- Job: carry a pipetting robot's arm outside its tower, on a lift carriage that runs inside.
- Datum: the middle of the carriage's front face, at its lower edge.
- Carriage: 42 mm wide, 55 mm high, with M3 threads 8 mm deep, 16.5 mm to each side, 13 and 50 mm up.
- Tower: its front lies up to 8 mm before the carriage. Its 44 mm opening has a fixed 24 mm strip in the middle, 4.5 to 7.5 mm before the carriage.
- Arm: a 10 mm plate whose right face is 21 mm left of the middle. Its M4 holes are 14 mm in front, 6, 21 and 36 mm down; its 3 mm dowel holes are 2 mm up and 44 mm down. The dowels set the arm level.
- A 0.91 mm sheet cover will wrap the upper front.
- Load: an estimated 80 N from a stalled lift, 88 mm in front.
- Wiped with soap or 70% alcohol, 5 to 40 °C.
- 400 a year.

The arm's joint lies mostly below the carriage, while the way into the tower is only through the slots beside the strip. So the bracket has two legs at the top and a plate hanging down outside.

Each slot is 10 mm wide. The legs are 8 mm wide and run with 1 mm to spare on each side. They are 9 mm deep, which holds the plate 1 mm off the tower's front and 1.5 mm off the strip.

The lower plate is 10 mm thick and 55 mm high. Its left edge takes the three M4 threads and, 46 mm apart, two 2.99 mm holes in which the levelling dowels are a press fit. Milling it from one piece of 6061 keeps this edge true to the leg faces.

The leg screws sit in recesses 7 mm deep, under the sheet cover. A stall on the way up makes 80 x 88 = 7040 N mm. About the legs' lower end, 43 mm below the upper screws, that is 164 N, or some 82 N each.

The upper front is set back 2 mm for the cover, with 1 mm notches at the edges for its bends.

The model, in CadQuery:

```python
"""Arm bracket. X runs to the right, Y to the back and Z up; the brief's datum lies at (0, 192, 114)."""

import cadquery as cq

STRIP_W = 24
Z_CARRIAGE_Y = 192
BRACKET_W, BRACKET_Y, BRACKET_Z = 42, (173, 175, 183), (66, 121, 176)
ARM_X = (-31, -21)
ARM_PIN = 3
PITCH = {2: 0.4, 3: 0.5, 4: 0.7, 5: 0.8}
CLEAR = {2: 2.4, 3: 3.4, 4: 4.5}
PRESS = 0.01

LEG_HOLES = [(x, z) for z in (127, 164) for x in (-16.5, 16.5)]
ARM_HOLES, ARM_DOWELS = ([(178, z) for z in row] for row in ((78, 93, 108), (70, 116)))

(front, step, back), (under, waist, top) = BRACKET_Y, BRACKET_Z

bracket = (
    cq.Workplane("YZ", origin=(-BRACKET_W / 2, 0, 0))
    .polyline([
        (front, under), (back, under), (back, waist), (Z_CARRIAGE_Y, waist),
        (Z_CARRIAGE_Y, top - 2.5), (step, top - 2.5), (step, waist), (front, waist),
    ])
    .close()
    .extrude(BRACKET_W)
)

# the strip passes between the legs
bracket = bracket.cut(
    cq.Workplane("XY", origin=(0, back, waist))
    .box(STRIP_W + 2, Z_CARRIAGE_Y - back, top - waist, centered=(True, False, False))
)

# room for the sheet cover's bends
bracket = bracket.cut(
    cq.Workplane("XY", origin=(0, step + 0.5, waist))
    .pushPoints([(-BRACKET_W / 2, 0), (BRACKET_W / 2, 0)])
    .rect(2, 1)
    .extrude(top - waist)
)

# Clearance holes for ISO 4762 screws, which clamp the last 10 mm of the depth
bracket = (
    bracket.copyWorkplane(cq.Workplane("XZ", origin=(0, step, 0)))
    .pushPoints(LEG_HOLES)
    .cboreHole(CLEAR[3], 1.5 * 3 + 1.5, Z_CARRIAGE_Y - step - 10)
)

# Blind threads, with the tap drill three pitches deeper, and the dowel holes
arm_face = cq.Workplane("YZ", origin=(ARM_X[1], 0, 0))
for places, d, depth in (
    (ARM_HOLES, 4, 12),
    (ARM_HOLES, 4 - PITCH[4], 12 + 3 * PITCH[4]),
    (ARM_DOWELS, ARM_PIN - PRESS, 7),
):
    bracket = bracket.cut(arm_face.pushPoints(places).circle(d / 2).extrude(depth))

result = bracket
```
